- A fork under a mobile robot holds the pivot pin of a wheel carrier. This piece is the fork's second side; the first side and the foot are one bent part.
- Datum: pivot axis; x forward, y up.
- Pin: 12 mm.
- Foot: 4 mm steel, underside at y 103, from x -52 to 14. It reaches 6 mm past this side's outer face. It can be slotted. Its top face bolts flat against a plate, so nothing may stand out of it.
- A wheel's tread comes within 19.5 mm of the pivot in front and must pass sideways.
- Load on this side: 0.9 kN upward at the pin, 135 N sideways.
- Joined to the foot for good, square to it, in a dry indoor machine.
- Quantity: 1,000 a year.

This is a flat plate that must stand square under the foot and stay there, so it is laser cut from 4 mm S355, which welds well to the steel foot.

A tab 20 mm long at the middle of the top edge finds its place in a slot in the foot. It is 3 mm high in a 4 mm foot, so a weld fills the last millimetre and is ground flush with the face above. This weld can't hold the cheek alone: on 20 mm of tab, the sideways load would make 260 MPa. So a fillet weld with 3 mm legs also runs along both sides of the top edge, under the foot. It sees 14 N m/4 mm = 3.5 kN on 66 x 2.1 mm, or 25 MPa.

The top edge is 66 mm wide, the whole length of the foot, because the sideways load bends the cheek most there: 135 N x 103 mm = 14 N m, or 80 MPa. Below, it narrows, but leaves at least 8 mm of steel round the hole. The pin presses with 900/(12 x 4) = 19 MPa. The hole is cut at 11 mm, then drilled and reamed in a jig to 12 H9, in line with the fork's other side, after welding. A laser holds only about 0.1 mm, so the pin might not enter a hole cut at its own 12 mm. The tab has 0.3 mm of play each way in its slot, so the fork's two holes may not quite line up: 11 mm leaves 0.5 mm all round to true them, where 11.7 mm would leave only 0.15 mm. The designer of the bent part is asked to cut its hole at 11 mm too. The front edge is straight at x 14, 5.5 mm clear of the wheel.

CAD program (build123d, mm):

```python
"""Pivot cheek."""

from build123d import *

WINDOW_R = 8
PLATE_Z = 155
PIVOT_Z = 48
PIVOT_D = 12
PIVOT_PILOT_D = PIVOT_D - 1  # drilled and reamed to PIVOT_D H9 after welding, in line with the other side
FORK_T = 4
FORK_L = 66
FORK_EYE = 14
FORK_SHIFT = FORK_EYE - FORK_L / 2
CUT = Mode.SUBTRACT
SEAT_TAB = 20
FORK_RISE = PLATE_Z - PIVOT_Z


def cheek_outline(top):
    eye, back = FORK_EYE, FORK_EYE - FORK_L
    with BuildSketch() as outline:
        Polygon((-eye, -eye), (eye, -eye), (eye, top), (back, top), (back, FORK_RISE / 2), align=None)
        fillet(outline.vertices().group_by(Axis.Y)[0], WINDOW_R)
        Circle(PIVOT_PILOT_D / 2, mode=CUT)
    return outline.sketch


with BuildPart() as part:
    with BuildSketch():
        add(cheek_outline(FORK_RISE - FORK_T))
        with Locations((FORK_SHIFT, FORK_RISE - FORK_T)):
            Rectangle(SEAT_TAB, FORK_T - 1, align=(Align.CENTER, Align.MIN))
    extrude(amount=FORK_T)

result = part.part
```
